Each arm of a scissor lift ends in a piece that takes a pivot pin.

Requirements, from the pin's axis:

- Pin: 20 mm end, clamped in this piece and not turning in it. Its 25 mm shoulder bears on the inner face; a cap of up to 50 mm and an M10 screw bear on the outer face. The clamped length is 20 mm. In two of the eight, a 20 mm roller axle passes through instead.
- Arm: a hollow section 60 × 20 mm with 4 mm walls, in S355, ending 40 mm from the axis. This piece is welded to it and closes it.
- The bores at an arm's two ends must be parallel and 1,060 mm apart once welded.
- Force: 11 kN from the pin, mostly along the arm; 17 kN at the hoist's peak.
- The next arm turns beside it, 3.75 mm away.
- Eight for each machine, 96 a year.

Welding pulls an arm out of line, so the bore cannot be finished first. The piece is laser-cut from 20 mm S355 with a 16 mm hole, welded to its tube, and only then bored to 20 mm H7, in one setting with the rest of the arm. A reamer would follow the hole to wherever the weld had pulled it. The model shows the finished bore.

The outline is a half circle of 30 mm radius on a 40 mm long block, as wide as the tube. That leaves 20 mm of steel on each side of the bore. At 17 kN the pin presses with 17,000 / (20 × 20) = 43 MPa, and the steel beside the bore is pulled with 21 MPa. The 50 mm cap finds a full seat.

The 40 mm block also keeps the weld 30 mm from the bore's edge. A 0.5 mm lead-in on the inner side guides the pin. Paint covers the piece, but not the bore, nor the seats of the shoulder and the cap, where it would creep and slacken the screw.

The model, in FreeCAD:

```python
"""Outer eye."""

import FreeCAD as App
import Part
from FreeCAD import Vector

Z = Vector(0, 0, 1)
LEAD = 0.5  # chamfer at the mouth of a seat
NARROW = 60
ARM_T = 20
EYE_L = 40
PIN_END_D = 20


def seat(shape, mouth, along, d, depth):
    """An H7 bore with its lead-in."""
    hole = Part.makeCylinder(d / 2, depth, mouth, along)
    lead_in = Part.makeCone(d / 2 + LEAD, d / 2 - LEAD, 2 * LEAD, mouth, along)
    return shape.cut(hole).cut(lead_in)


width = NARROW
bore = PIN_END_D

low = -ARM_T / 2
sides = Part.makePolygon([
    Vector(0, width / 2, low),
    Vector(-EYE_L, width / 2, low),
    Vector(-EYE_L, -width / 2, low),
    Vector(0, -width / 2, low),
])
nose = Part.Arc(
    Vector(0, -width / 2, low),
    Vector(width / 2, 0, low),
    Vector(0, width / 2, low),
).toShape()
profile = Part.Face(Part.Wire(sides.Edges + [nose]))

eye = profile.extrude(Z * ARM_T)
eye = seat(eye, Vector(0, 0, ARM_T / 2), Vector(0, 0, -1), bore, ARM_T)

result = eye
Part.show(result)
```
